- Joins all leads of one polarity in a drone's hub: two battery leads, four motor leads and two small feeds, at 44.4 V.
- Each battery gives up to 160 A for short bursts and about 35 A in hover. The leads are arranged so that no section carries more than 160 A.
- Eight ring terminals for M5, 1 mm thick, each under a spring washer 11 mm across and 1.2 mm thick. The screws are M5 x 10, put in from above.
- It lies on a flat insulating base with two M3 threads, 57.5 mm either side of the middle.
- The opposite pole lies parallel, 36 mm away between centrelines.
- Vibration; closed housing. 200 needed a year.

Heat decides whether this must be copper. A brass section of 12 x 8 mm has about 69 microohms over 100 mm, so 160 A makes 1.8 W, and only in bursts. Brass C360 will do, and it drills and taps cleanly.

The eight M5 threads stand 13 mm apart, which leaves 2 mm between the 11 mm washers. Beside a thread 7 x 8 = 56 mm² remain, or 2.9 A/mm² at 160 A. Washer and terminal take 2.2 mm of the screw, so 7.8 mm engage in the 8 mm bar and the tip stays inside it.

Two 3.4 mm holes at 57.5 mm take the fixing screws, and the bar ends 5 mm beyond them, at 125 mm in all. It is sawn from flat bar, drilled and tapped in a jig, and tumbled to take off the burrs.

The part in FreeCAD (millimetres):

```python
"""Bus bar."""

import FreeCAD as App
import Part
from FreeCAD import Vector

CLEAR = {3: 3.4}
BUS = (125, 12, 8)
BUS_PITCH = 13
Z = Vector(0, 0, 1)
BUS_STUDS, BUS_FIXINGS = [(k - 3.5) * BUS_PITCH for k in range(8)], (-57.5, 57.5)


def holes(spots, along, d, depth):
    return [Part.makeCylinder(d / 2, depth, Vector(*spot), along) for spot in spots]


def make_bus_bar():
    piece = Part.makeBox(*BUS, Vector(-BUS[0] / 2, -BUS[1] / 2, 0))
    piece = piece.cut(holes([(x, 0, 0) for x in BUS_STUDS], Z, 5, BUS[2]))
    piece = piece.cut(holes([(x, 0, 0) for x in BUS_FIXINGS], Z, CLEAR[3], BUS[2]))
    return piece


result = make_bus_bar()
Part.show(result)
```
